- Connects four fittings of one vacuum circuit on a glass lifter: pump line, reservoir, control valve and pressure switch.
- Mounting: against the front of a vertical steel bar 40 mm wide and 10 mm thick, with two M5 × 20 screws from behind, level with each other and 26 mm apart.
- Pump line: a check valve with an R1/4 thread 9 mm long, pointing up; its body is 24 mm across.
- Switch: G1/8, pointing forward, with a 24 mm hexagon starting 10 mm from its seat.
- Reservoir and valve: one R1/8 elbow to the right and one to the left, threads 6 mm long.
- Pressure: down to -0.85 bar, without leaks; the pipe threads are set with sealant.
- Outdoors, behind no cover.
- 50 a year.

Four fittings joined by loose tees would mean more threads that can leak. One block needs only four ports. It is sawn from aluminium bar, 72 × 40 × 25 mm, then drilled and tapped from five sides; at 50 a year, straight drillings need no special tool.

An 8.8 mm gallery runs the whole length. That is the tapping size for G1/8, so its two ends become the elbows' ports without another drill. The check valve's G1/4 port comes down from the top, 21 mm from the left end, and the switch's G1/8 port comes in from the front at 46 mm. They use different faces and stand 25 mm apart, so both bodies can be screwed in.

The gallery lies 5 mm above the middle. This leaves 11 mm of solid metal over the two blind M5 holes in the back. The screws reach 10 mm into them and can't open the vacuum.

The model, in OpenSCAD:

```openscad
// Header. Joins the red circuit's check valve, switch, reservoir and valve.

$fn = 96;
eps = 0.01;

// Threads: diameter, pitch, tap drill
M5 = [5, 0.8, 4.2];
G18 = [9.73, 0.907, 8.8];
G14 = [13.16, 1.337, 11.8];
G14_THREAD = 9;

HEADER_L = 72;
HEADER_H = 40;
HEADER_T = 25;
HEADER_GALLERY = 5;
HEADER_CHECK = 21;
HEADER_SWITCH = 46;
HEADER_SCREWS = [36, 62];
HEADER_SCREW_UP = -13;

// Rotations that point +z along each direction
RIGHT = [0, 90, 0];
LEFT = [0, -90, 0];
DOWN = [90, 0, 0];
FRONT = [0, 0, 0];
BACK = [180, 0, 0];

mid = HEADER_T / 2;

// A cutter from a face into the part, starting just outside it.
module bore(at, along, d, depth) {
    translate(at)
        rotate(along)
            translate([0, 0, -eps])
                cylinder(d = d, h = depth + eps);
}

// A tapped hole with its drilling, each to its own depth.
module tapped(at, along, thread, depth, drilled) {
    bore(at, along, thread[0], depth);
    bore(at, along, thread[2], drilled);
}

// A tapped hole, drilled three pitches deeper.
module blind_thread(at, along, thread, depth) {
    tapped(at, along, thread, depth, depth + 3 * thread[1]);
}

difference() {
    translate([0, -HEADER_H / 2, 0])
        cube([HEADER_L, HEADER_H, HEADER_T]);

    // Gallery, tapped at both ends
    tapped([0, HEADER_GALLERY, mid], RIGHT, G18, 8, HEADER_L + eps);
    bore([HEADER_L, HEADER_GALLERY, mid], LEFT, G18[0], 8);

    // Check valve and switch ports, drilled to the gallery's axis
    tapped([HEADER_CHECK, HEADER_H / 2, mid], DOWN, G14,
           G14_THREAD + 1, HEADER_H / 2 - HEADER_GALLERY);
    tapped([HEADER_SWITCH, HEADER_GALLERY, HEADER_T], BACK, G18,
           8, HEADER_T - mid);

    for (x = HEADER_SCREWS)
        blind_thread([x, HEADER_SCREW_UP, 0], FRONT, M5, 14);
}
```
